- Drives a greased 96-tooth wheel, module 1.5, 20°, from a servo motor; ratio 5.65:1.
- Datum: the motor's flange face. Centre distance 84.75 mm; the wheel's teeth lie from 53 to 67 mm.
- Motor shaft: 19 mm, ending at 35 mm, with a 6 mm key and an M6 thread in its end.
- A 35 x 55 x 10 mm bearing sits from 12 to 22 mm, free to float in the housing.
- A 30 x 47 x 7 mm shaft seal sits from 29 to 36 mm and keeps the grease off bearing and motor.
- The pinion goes in through bearing seat and seal, teeth first.
- Up to 3,000 rpm; peak torque 8.3 N m, both ways.
- Quantity: 20 a year.

The ratio gives 17 teeth. At 8.3 N m the tooth force is 8.3 / 0.01275 = 650 N, or about 100 MPa at the root over 14 mm of face. 16MnCr5 is hobbed, case-hardened, then ground at bore, bearing seat and seal track.

The diameters step down towards the teeth: 35 mm journal, 30 mm seal track, 28.5 mm over the teeth. So the teeth pass the seal's lip without cutting it, and a taper on the hub spreads the lip. A 21 mm neck, below the tooth root, gives the hob room to run out.

The teeth are 17 mm long, which covers the wheel with 1 to 2 mm to spare at each end. A 41 mm collar and a circlip groove hold the bearing. The bore is keyed, with a relief where the broach ends. An M6 screw through the pinion draws it onto the shaft. It goes in with sealant under its head, as its hole would otherwise lead grease round the shaft seal to the motor.

The model, in CadQuery:

```python
"""Pinion. Keyed on the motor's shaft and drawn on by a screw; a shaft seal runs on its ground hub.
z = 0 is the collar's end, 5 mm from the motor's flange face; +z points away from the motor."""

import math
import cadquery as cq


class TURN_MOTOR:
    shaft = 19
    key = (6, 12, 7, 29)


class PINION:
    collar = 41
    collar_l = 7
    journal_l = 23
    hub = 30
    hub_l = 32.5
    lead = (0.75, 1.3)
    neck = 21
    teeth_z = 46
    length = 63
    bore_l = 30
    relief = 4


PINION_BEARING = (35, 55, 10)
PINION_FIT = 0.01
PINION_CLIP = (33, 40.5, 1.5)   # DIN 471: groove, outside, thickness
MODULE = 1.5
PINION_TEETH = 17
BACKLASH = 0.06
LEAD = 1                        # lead-in of bores and spigots
CLEAR = {4: 4.5, 5: 5.5, 6: 6.6, 8: 9, 10: 11, 12: 13.5}


def sin(angle):
    return math.sin(math.radians(angle))


def cos(angle):
    return math.cos(math.radians(angle))


def turned(points):
    """Round piece from its half section (r, z)."""
    return cq.Workplane("XZ").polyline(points).close().revolve(360, (0, 0), (0, 1))


def gear(teeth, z, width):
    """Involute spur gear, 20 degrees, with a tooth on +x."""
    pitch = MODULE * teeth / 2
    base, root, tip = pitch * cos(20), pitch - 1.25 * MODULE, pitch + MODULE
    involute = lambda r: math.degrees(math.tan(math.acos(base / r)) - math.acos(base / r))
    half = lambda r: math.degrees((math.pi * MODULE / 2 - BACKLASH) / (2 * pitch)) + involute(pitch) - involute(max(r, base))
    at = lambda r, angle: (r * cos(angle), r * sin(angle))
    step = 360 / teeth
    outline = cq.Workplane("XY", origin=(0, 0, z)).moveTo(*at(root, -half(root)))
    for k in range(teeth):
        a = k * step
        outline = (
            outline.lineTo(*at(base, a - half(base)))
            .threePointArc(at(pitch, a - half(pitch)), at(tip, a - half(tip)))
            .threePointArc(at(tip, a), at(tip, a + half(tip)))
            .threePointArc(at(pitch, a + half(pitch)), at(base, a + half(base)))
            .lineTo(*at(root, a + half(root)))
            .threePointArc(at(root, a + step / 2), at(root, a + step - half(root)))
        )
    return outline.close().extrude(width)


def pinion_profile():
    p, journal, clip = PINION, (PINION_BEARING[0] + PINION_FIT) / 2, PINION.collar_l + PINION_BEARING[2]
    return [(p.collar / 2, 0), (p.collar / 2, p.collar_l), (journal, p.collar_l), (journal, clip), (PINION_CLIP[0] / 2, clip),
            (PINION_CLIP[0] / 2, clip + PINION_CLIP[2] + 0.1), (journal, clip + PINION_CLIP[2] + 0.1), (journal, p.journal_l - LEAD), (journal - LEAD, p.journal_l),
            (p.hub / 2, p.journal_l), (p.hub / 2, p.hub_l - p.lead[1]), (p.hub / 2 - p.lead[0], p.hub_l), (p.neck / 2, p.hub_l), (p.neck / 2, p.teeth_z)]


def bore_profile():
    p, r, relief, screw = PINION, TURN_MOTOR.shaft / 2, TURN_MOTOR.key[1] + 0.5, CLEAR[6] / 2
    return [(0, 0), (r + LEAD, 0), (r, LEAD), (r, p.bore_l - p.relief),
            (relief, p.bore_l - p.relief), (relief, p.bore_l),  # the broach runs out here
            (screw, p.bore_l), (screw, p.length), (0, p.length)]


p, key = PINION, TURN_MOTOR.key
keyway = cq.Workplane("XY").box(key[1] + 0.3, key[0], p.bore_l - p.relief, centered=(False, True, False))

result = (
    turned([(0, 0), *pinion_profile(), (0, p.teeth_z)])
    .union(gear(PINION_TEETH, p.teeth_z, p.length - p.teeth_z))
    .cut(turned(bore_profile()))
    .cut(keyway)
)
```
